A drone's battery plug stands up through an opening in the tail cover, and wash water must not follow it down to the power board.

- The plug's shroud is 84 × 20 mm with 4 mm corners.
- Below the cover, a flange runs round the shroud, 4 mm wide.
- Flange and cover are 2 mm apart, give or take the scatter of a large moulded cover.
- The cover's opening is 0.6 mm larger than the shroud all round.
- The cover is lifted for service and must seal again afterwards, without paste.
- It must not push the cover up noticeably.
- 20,000 a year.

The gap varies, and the cover is thin and screwed down far from the plug, so the seal has to be soft. A solid rubber ring would lift the cover before it sealed. Closed-cell EPDM foam gives way with little force and holds no water.

It is a flat ring, die-cut from 3 mm sheet. In the 2 mm gap it is squeezed by a third, which leaves some squeeze when the cover sits a few tenths high. The ring fills the flange, 92 × 28 mm outside and 84 × 20 mm inside, so it centres itself on the shroud. The cover's edge then bears on 3.4 mm of its 4 mm width. It lies loose and comes away cleanly when the cover is lifted.

CAD program (FreeCAD, mm):

```python
"""Plug seal. Squeezed by a third between the battery plug's flange and the tail cover"""

import FreeCAD as App
import Part
from FreeCAD import Vector

PLUG = (84, 20, 30)
PLUG_FLANGE = 4
FOAM_T = 3


def centred(size, radius):
    """A block of foam centred on the origin, with its upright edges rounded."""
    block = Part.makeBox(size[0], size[1], FOAM_T, Vector(-size[0] / 2, -size[1] / 2, 0))
    upright = [e for e in block.Edges if e.BoundBox.ZLength > FOAM_T / 2]
    return block.makeFillet(radius, upright)


outer = centred((PLUG[0] + 2 * PLUG_FLANGE, PLUG[1] + 2 * PLUG_FLANGE), 4 + PLUG_FLANGE)
inner = centred(PLUG, 4)

result = outer.cut(inner)
Part.show(result)
```
